Two small acetal wheels and an acetal gear turn together on this axle in the drive turret of a cat toy. Measured from the middle, the wheels' centres are at ±10.5 mm, their 1.95 mm blind bores end at ±11.2, and brass bearings with 2.1 mm bores sit at ±7.1 to 8.3; the gear, also bored 1.95 and with a 4.4 mm hub that ends at +6.15, is pushed on from the positive end and must stop with its inner face at +1.3 without the help of a gauge. An upright pinion ends 2.8 mm above the axis at the middle, each wheel may carry 26 N when a cat stands on the toy, the gear passes up to 43 mN m, and 100,000 axles are used a year.

The bearings and press bores call for a 2 mm shaft, and the blind bores for a length of 22.4 mm. Strength is ample: 26 N × 2.8 mm from wheel to bearing, over 0.785 mm³, is 93 MPa.

The grip of a smooth shaft is not, as friction alone must pass the 43 mN m. New, with 0.05 mm of interference, the gear would hold about 36 MPa × 28.6 mm² × 0.2 × 1 mm = 206 mN m. A bore 0.03 mm too wide leaves 40% of that, and creep may leave 40% of the rest: 33 mN m, so the gear could slip. The wheels' bores are only half as long. So I give the shaft straight knurls, 2.05 mm across, from +2 to +6 mm for the gear and from 9 to 10.8 mm on both sides for the wheels. Each has 24 ridges, 0.025 mm high. Even without friction, 43 mN m presses on the gear's acetal with 43 / (24 × 0.025 × 4 × 1) = 18 MPa, and with 40 MPa in a wheel that takes it all, while acetal yields at about 65 MPa. The ridges are all in line, because the gear passes the end knurl first and must keep to the grooves that it gets there. They are rolled on after heading and before plating. The 2.1 mm bearings still slip over them and run on smooth shaft.

What remains is placing the gear. I give the shaft a shoulder, 3 mm across and 0.6 long, from +0.7 to +1.3 mm. The gear is pressed against it and needs no measuring. The shoulder's top is 1.5 mm from the axis, so it passes 1.3 mm under the pinion. Small cones lead into it from both sides.

A collar on thin wire is quick work for cold heading, while turning would cut away more than half of a 3 mm bar. Soft C10C steel flows well into the collar, and nickel keeps off rust. Both ends have 0.3 mm chamfers to start the wheels straight.

The model, in CadQuery:

```python
"""Axle, drawn along z from its negative end; its middle, from which the brief measures, lies at z = 11.2."""

import cadquery as cq

LEAD = 0.3  # lead-in of bores and spigots
SHAFT_D = 2
BORE_FLOOR, SHOULDER_D, SHOULDER_L = 0.8, 3, 0.6  # each wheel is pressed home: on the floor of its blind bore, or on a shoulder of its shaft
KNURL_D, KNURL_RIDGES = 2.05, 24  # they key the gear and the wheels, and the 2.1 bearings slip over them
KNURLS = [(-10.8, -9), (2, 6), (9, 10.8)]  # wheel, gear, wheel; measured from the middle
TRACK, TYRE_W = 21, 3
GEAR_LOW = 1.3


def turned(outline):
    """An outline of (radius, z), revolved about an upright axis."""
    return cq.Workplane("XZ").polyline(outline).close().revolve(360, (0, 0, 0), (0, 1, 0))


def shaft_outline(length, end=LEAD, shoulder=None):
    """Chamfered at both ends; a shoulder, if it has one, begins at that height."""
    r, wide = SHAFT_D / 2, SHOULDER_D / 2
    ring = [(r, shoulder - 0.2), (r + 0.2, shoulder), (wide, shoulder), (wide, shoulder + SHOULDER_L), (r + 0.2, shoulder + SHOULDER_L), (r, shoulder + SHOULDER_L + 0.2)] if shoulder else []
    return [(0, 0), (r - end, 0), (r, end), *ring, (r, length - end), (r - end, length), (0, length)]


length = TRACK + TYRE_W - 2 * BORE_FLOOR
shoulder = length / 2 + GEAR_LOW - SHOULDER_L

pin = turned(shaft_outline(length, LEAD, shoulder))
for start, stop in KNURLS:  # rolled ridges, all in line
    ridge = (
        cq.Workplane("XY")
        .polyline([(KNURL_D / 2 - 0.1, -0.1), (KNURL_D / 2, 0), (KNURL_D / 2 - 0.1, 0.1)])
        .close()
        .extrude(stop - start)
        .val()
    )
    ridges = (
        cq.Workplane("XY", origin=(0, 0, length / 2 + start))
        .polarArray(0, 0, 360, KNURL_RIDGES)
        .eachpoint(lambda loc: ridge.moved(loc))
    )
    pin = pin.union(ridges)

result = pin
```
